The chassis is the tub that carries everything on a six-legged indoor robot. Datum: middle of its underside, nose toward -y, mm.
- Six standard servos (case 40.7 x 19.7), shafts up at (±76, ±100) and (±100, 0), cases running inward, corner ones at 45°. Lug seats at z 29.8; bearing stubs (flange 19 x 15 x 1.4, journal 9.85) behind them, shims at z 0.
- Battery drawer, 54 wide, from the tail on z 3; screws at x ±32.5, z 15.
- Shelf on z 38: screws (±43, ±67), (±50, 0).
- Deck on z 38: screws (±47, ±54), each in a spigot 7 across that reaches 1 down into the tub.
- Nose on y -106: screws x ±26.5, z 19.1.
- Power boards at z 7: screws (-50.5, -41), (-35.5, -11), (-50.5, 11), (-35.5, 41), (36, -43), (52, -43), (33.5, 9), (54.5, 37), (31.8, -0.4), (44.2, -11.6), (34, 75).
- Leg leads enter at y -41, 22, 41.
- The nose sensor's lead comes up through the floor beside the wall at x -42, y -90; its plugs are 10.2 x 2.5 and 7.5 x 3.4. The supply lead, two 2.4 mm wires, leaves at the tail beside the drawer, at x 38, z 30.6, and is tied to the wall.
- A middle foot pushes up 12.5 N at x 186.
- One a year.

With one to make and this many seats to hold in place, I print the tub in one piece, floor down, so that posts and stub seats stand upright. PLA keeps so wide a piece flat.

The walls are 2.5 mm and the floor 3 mm. The side stands at x 62, so the middle foot pushes 124 mm outside it: 12.5 x 124 / 38 = 41 N inward at the rim. A 7 mm post with a 3 mm web behind each hip passes that to the shelf.

Each servo stands on two posts with low ribs along its cradle. The outer post is slit right through, so the servo drops in with its lead on.

The deck's screws come from below through 10.5 mm columns. At the tail, the drawer runs between rails that flare to a 56 mm doorway with chamfered jambs, so it finds its own way in. Notches 12 mm wide let the leg leads through the sides.

The model, in build123d:

```python
"""Chassis. The tub with the six hip cradles."""

import functools
from build123d import *

HIP_X, HIP_Y, MID_HIP_X = 76, 100, 100
MOUNT = {-1: -45, 0: 0, 1: 45}  # of the front, middle and rear hip servos, from square to the body
COXA_TOP = 123
M3_CLEAR = 3.4
M3_HEAD_ROOM = 6.2
INSERT_D = 4
INSERT_HOLE = 6
PILOT = 2.4
PILOT_DEPTH = 8.5
SMALL_PILOT = 1.8
SMALL_LENGTH = 6.5
PLAY = 0.2
EDGE = 1
BRIDGING = 0.4
SERVO_NEAR = -10.2
SERVO_FAR = 30.5
SERVO_BELOW = -26.6
SERVO_ABOVE = 10
LUG_HOLES = [(x, y) for x in (-14.1, 34.4) for y in (-5, 5)]
GROMMET_OUT, GROMMET_W, GROMMET_Z = 1.8, 4.6, -23.3
HORN_TOP = 17.3
PLATE_T = 5
CARRIER_T = 5
HORN_RECESS = 2
CARRIER_FOOT = HORN_TOP - HORN_RECESS
CARRIER_TOP = CARRIER_FOOT + CARRIER_T
LINK_FACE = CARRIER_TOP + PLATE_T
POCKET_PLAY, POST_T, CRADLE_W, BACK_T = 0.3, 6.7, 20, 3
POST_NEAR, POST_FAR = SERVO_NEAR - POCKET_PLAY, SERVO_FAR + POCKET_PLAY
CRADLE_NEAR = POST_NEAR - POST_T
BACK_IN = SERVO_BELOW - PLAY
BACK_OUT = BACK_IN - BACK_T
LEAD_SLOT, LEAD_GATE = 4.2, (GROMMET_W / 2 + POCKET_PLAY, GROMMET_Z + GROMMET_W / 2 + POCKET_PLAY)  # the lead's ways through the near post: from the top, or from the side
STUB_FLANGE = (19, 15, 1.4)
STUB_HOLE = 11
STUB_FLOAT = 0.6
HIP_LUG_Z = COXA_TOP - LINK_FACE
BELLY_Z = HIP_LUG_Z + BACK_OUT
HULL_END, HULL_SIDE, HULL_NECK, HULL_H, WALL = 106, 62, 42, 38, 2.5
HULL_OUTLINE = [(33, HULL_END), (HULL_NECK, 97), (HULL_NECK, 80), (HULL_SIDE, 60)]
HIP_RIB, HIP_POST_END = (2, 4), 39.5
COLUMNS, COLUMN_D, COLUMN_WEB, COLUMN_SPIGOT = [(x, y) for x in (-47, 47) for y in (-54, 54)], 10.5, 4.5, (7, 1)
COLUMN_SOCKET, COLUMN_CLEAR = 7.8, 3.6  # wide, since the columns stand far apart
LEAD_NOTCH, LEAD_NOTCHES = (12, 17), (-41, 22, 41)  # in the sides, for the front, middle and rear legs
SENSOR_PORT_Y, SENSOR_PORT = -90, (8, 12)  # its opening in the floor passes either plug of the sensor's lead (10.2 x 2.5, 7.5 x 3.4)
EYE_Z = 91
NOSE_SCREWS = [(-26.5, -4), (26.5, -4)]
BATTERY, BATTERY_Y = (47, 140, 30), -2
TRAY_W = 54
DOORWAY_W, JAMB, RAIL, RAIL_FLARE = 56, (9, 8.5), (2, 3), 14  # a jamb's width and depth; a rail's width and height
DOOR_W = DOORWAY_W + 2 * JAMB[0]
DOOR_SCREWS = [(s * (DOORWAY_W + JAMB[0]) / 2, 12) for s in (-1, 1)]
SUPPLY_TIE_Y, SUPPLY_Z, SUPPLY_LOOP, SUPPLY_NOTCH = 92, 98.5, (5, 2.5), (3.2, 11)  # the robot's own lead is tied to the hull where it leaves
STAND_H = 4
STAND_D = 5.5
SHELF_POSTS, SHELF_POST_D, SHELF_WEB = {-1: (43, -67), 0: (50, 0), 1: (43, 67)}, 7, 3  # one behind each hip
SHELF_SCREWS = [(hand * x, y) for x, y in SHELF_POSTS.values() for hand in (-1, 1)]
TIE_BAND = (2.5, 1)
FLOOR_MODULES = {
    "Converter 5 V": ((-43, -26), (21, 43), [(-7.5, -15), (7.5, 15)]),
    "Converter 3.3 V": ((-43, 26), (21, 43), [(-7.5, -15), (7.5, 15)]),
    "Power monitor": ((44, -33), (22, 26), [(-8, -10), (8, -10)]),
    "Relay module": ((44, 23), (26, 34), [(-10.5, -14), (10.5, 14)]),
    "Precharge resistor": ((38, -6), (16.5, 15.5), [(-6.2, 5.6), (6.2, -5.6)]),
}
FUSE_AT, FUSE_SIZE, FUSE_TAB = (34, 85), (9, 14, 11), -10
ON_BASE = (Align.CENTER, Align.CENTER, Align.MIN)
UP = (0, 0, 1)
DOWN = (0, 0, -1)
BACK = (0, 1, 0)
FRONT = (0, -1, 0)


def polar(length, angle):
    return Vector(length, 0).rotate(Axis.Z, angle)


def block(xs, ys, zs, mode=Mode.ADD):
    """A box between limits."""
    with Locations([(min(xs), min(ys), min(zs))]):
        Box(*(max(v) - min(v) for v in (xs, ys, zs)), align=Align.MIN, mode=mode)


def pads(points, size, mode=Mode.ADD):
    """Boxes that stand on the points."""
    with Locations(list(points)):
        Box(*size, align=ON_BASE, mode=mode)


def bosses(points, d, height, way=UP, mode=Mode.ADD):
    with Locations([Plane(tuple(p), z_dir=way).location for p in points]):
        Cylinder(d / 2, height, align=ON_BASE, mode=mode)


def drill(points, d, depth, way=DOWN):
    bosses(points, d, depth, way, Mode.SUBTRACT)


def counterbore(points, depth, way, d=M3_HEAD_ROOM, hole=M3_CLEAR):
    """A seat for an M3 head that opens toward the printer's bed: a slot and a square carry its roof."""
    for p in points:
        with BuildSketch(Plane(tuple(p), z_dir=way)) as slot:
            Circle(d / 2)
            Rectangle(d + 1, hole, mode=Mode.INTERSECT)
        extrude(slot.sketch, depth + BRIDGING, mode=Mode.SUBTRACT)
    drill(points, d, depth, way)
    pads([Plane(tuple(p), z_dir=way).location for p in points], (hole, hole, depth + 2 * BRIDGING), Mode.SUBTRACT)


def level(points, z):
    return [(*tuple(p)[:2], z) for p in points]


def about(centre, points):
    return [(centre[0] + x, centre[1] + y) for x, y in points]


def span(middle, width):
    return middle - width / 2, middle + width / 2


def both_sides(half):
    return [*half, *[(-x, y) for x, y in reversed(half)]][::-1]


def four_quarters(quarter):
    return both_sides([*quarter, *[(x, -y) for x, y in reversed(quarter)]])


def hip_seat(x, y, mount):
    return Plane((x, y, HIP_LUG_Z), x_dir=-polar(1, mount), z_dir=UP)


LEGS = [(f"{row} {name}", hand, end) for name, hand in (("right", 1), ("left", -1)) for row, end in (("front", -1), ("middle", 0), ("rear", 1))]


def hip_of(hand, end, angles):
    """A hip's x and y, and the outward heading of its servo, by the angles in MOUNT."""
    return hand * (HIP_X if end else MID_HIP_X), end * HIP_Y, 90 - hand * (90 - angles[end])


@functools.cache
def servo_room(open_side=0):
    """What a holder leaves free: the case, the pilots of the lug screws, the lead's way and the stub's seat.
    The servo comes in with its lead from that side, through a gate under the near post; with 0 it is lowered, and the post is slit right through."""
    with BuildPart() as room:
        block((POST_NEAR, POST_FAR), span(0, CRADLE_W + 2 * PLAY), (BACK_IN, SERVO_ABOVE))
        if open_side:
            (back, top), mouth = LEAD_GATE, CRADLE_W / 2
            with BuildSketch(Plane.YZ.offset(CRADLE_NEAR)):
                Polygon(*[(open_side * y, z) for y, z in ((-back, BACK_IN), (mouth, BACK_IN), (mouth, top + back + mouth), (-back, top))][::open_side], align=None)
            extrude(amount=POST_T)
        else:
            block((POST_NEAR - GROMMET_OUT, POST_NEAR), span(0, GROMMET_W + 2 * POCKET_PLAY), (BACK_IN, 0))
            block((CRADLE_NEAR, POST_NEAR), span(0, LEAD_SLOT), (BACK_IN, 0))
        bosses(level(LUG_HOLES, 0), PILOT, PILOT_DEPTH, DOWN)
        with BuildSketch(Plane.XY.offset(BACK_IN)):
            RectangleRounded(STUB_FLANGE[0] + 2 * STUB_FLOAT, STUB_FLANGE[1] + 2 * STUB_FLOAT, 2)
        extrude(amount=-STUB_FLANGE[2])
        bosses([(0, 0, BACK_IN)], STUB_HOLE, BACK_T, DOWN)
    return room.part


def stands(modules):
    return [p for middle, _, holes in modules.values() for p in about(middle, holes)]


FUSE_SCREW = (FUSE_AT[0], FUSE_AT[1] + FUSE_TAB)

seats = [Location((0, 0, -BELLY_Z)) * hip_seat(*hip_of(hand, end, MOUNT)).location for _, hand, end in LEGS]
with BuildPart() as cradle:
    block((CRADLE_NEAR, HIP_POST_END), span(0, CRADLE_W), (BACK_OUT, 0))
    block((CRADLE_NEAR, HIP_POST_END), span(0, CRADLE_W + 2 * PLAY + 2 * HIP_RIB[0]), (BACK_OUT, BACK_IN + HIP_RIB[1]))
    add(servo_room(), mode=Mode.SUBTRACT)
with BuildPart() as hull:
    with BuildSketch() as plan:
        Polygon(*four_quarters(HULL_OUTLINE), align=None)
    extrude(amount=HULL_H)
    with BuildSketch(Plane.XY.offset(BACK_T)):
        offset(plan.sketch, -WALL, kind=Kind.INTERSECTION)
    extrude(amount=HULL_H, mode=Mode.SUBTRACT)
    with Locations(seats):
        add(cradle.part)
    pads([(hand * HULL_SIDE, y, HULL_H - LEAD_NOTCH[1]) for y in LEAD_NOTCHES for hand in (-1, 1)], (2 * WALL + 1, *LEAD_NOTCH), Mode.SUBTRACT)
    with BuildSketch(Plane.YZ.offset(-HULL_NECK)):  # the sensor's port takes in the floor's edge and a gable of the wall
        with Locations((SENSOR_PORT_Y, 0)):
            half = SENSOR_PORT[1] / 2
            Polygon((half, 0), (half, BACK_T + EDGE), (0, BACK_T + EDGE + half), (-half, BACK_T + EDGE), (-half, 0), align=None)
    extrude(amount=WALL + SENSOR_PORT[0], mode=Mode.SUBTRACT)
    # columns for the deck, and the posts by which the electronics carrier braces the hips
    bosses(level(COLUMNS, 0), COLUMN_D, HULL_H)
    counterbore(level(COLUMNS, 0), HULL_H - COLUMN_WEB, UP, M3_HEAD_ROOM + 2 * PLAY, COLUMN_CLEAR)
    drill(level(COLUMNS, 0), COLUMN_CLEAR, HULL_H, UP)
    drill(level(COLUMNS, HULL_H), COLUMN_SOCKET, COLUMN_SPIGOT[1] + PLAY)
    bosses(level(SHELF_SCREWS, 0), SHELF_POST_D, HULL_H)
    with BuildSketch():
        for _, hand, end in LEGS:
            with Locations(Location((hand * SHELF_POSTS[end][0], SHELF_POSTS[end][1]), hip_of(hand, end, MOUNT)[2])):
                Rectangle(HULL_SIDE, SHELF_WEB, align=(Align.MIN, Align.CENTER))
        add(plan.sketch, mode=Mode.INTERSECT)
    extrude(amount=HULL_H)
    drill(level(SHELF_SCREWS, HULL_H), PILOT, PILOT_DEPTH)
    # the battery tray's doorway between chamfered jambs, and its rails, which flare to the doorway's width
    jamb, rail, inner = DOORWAY_W / 2, TRAY_W / 2 + POCKET_PLAY, HULL_END - JAMB[1]
    block(span(0, DOOR_W), (inner, HULL_END), (0, HULL_H))
    with BuildSketch(Plane.XY.offset(BACK_T)):
        Polygon(*both_sides([(jamb + EDGE, HULL_END), (jamb, HULL_END - EDGE), (jamb, inner + EDGE), (jamb + EDGE, inner)]), align=None)
    extrude(amount=HULL_H, mode=Mode.SUBTRACT)
    with BuildSketch(Plane.XY.offset(BACK_T)):
        front, mouth = BATTERY_Y - BATTERY[1] / 2, HULL_END - 2 * EDGE
        Polygon((rail, front), (rail + RAIL[0], front), (rail + RAIL[0], mouth), (jamb, mouth), (rail, mouth - RAIL_FLARE), align=None)
        mirror(about=Plane.YZ)
    extrude(amount=RAIL[1])
    drill([(x, HULL_END, z + BACK_T) for x, z in DOOR_SCREWS], INSERT_D, INSERT_HOLE + 1, FRONT)
    # the notch beside the door where the supply lead leaves, and the slots for its tie
    block((DOOR_W / 2, DOOR_W / 2 + SUPPLY_NOTCH[0]), (inner - WALL, HULL_END), (HULL_H - SUPPLY_NOTCH[1], HULL_H), Mode.SUBTRACT)
    block((DOOR_W / 2, HULL_NECK), (HULL_OUTLINE[1][1], HULL_END), (HULL_H - SUPPLY_NOTCH[1], HULL_H), Mode.SUBTRACT)
    with BuildSketch(Plane.YZ.offset(HULL_NECK)):
        with Locations((SUPPLY_TIE_Y, SUPPLY_Z - BELLY_Z)), GridLocations(0, SUPPLY_LOOP[0] + TIE_BAND[1], 1, 2):
            Rectangle(*[v + 3 * PLAY for v in TIE_BAND])
    extrude(amount=-WALL, mode=Mode.SUBTRACT)
    # stands for the power modules
    small = [*stands(FLOOR_MODULES), FUSE_SCREW]
    bosses(level(small, BACK_T), STAND_D, STAND_H)
    drill(level(small, BACK_T + STAND_H), SMALL_PILOT, SMALL_LENGTH - 0.5)
    pads([(*FUSE_AT, BACK_T)], (FUSE_SIZE[0], FUSE_SIZE[1] / 2, STAND_H))
    drill([(x, -HULL_END, z + EYE_Z - BELLY_Z) for x, z in NOSE_SCREWS], M3_CLEAR, WALL, BACK)

result = hull.part
```
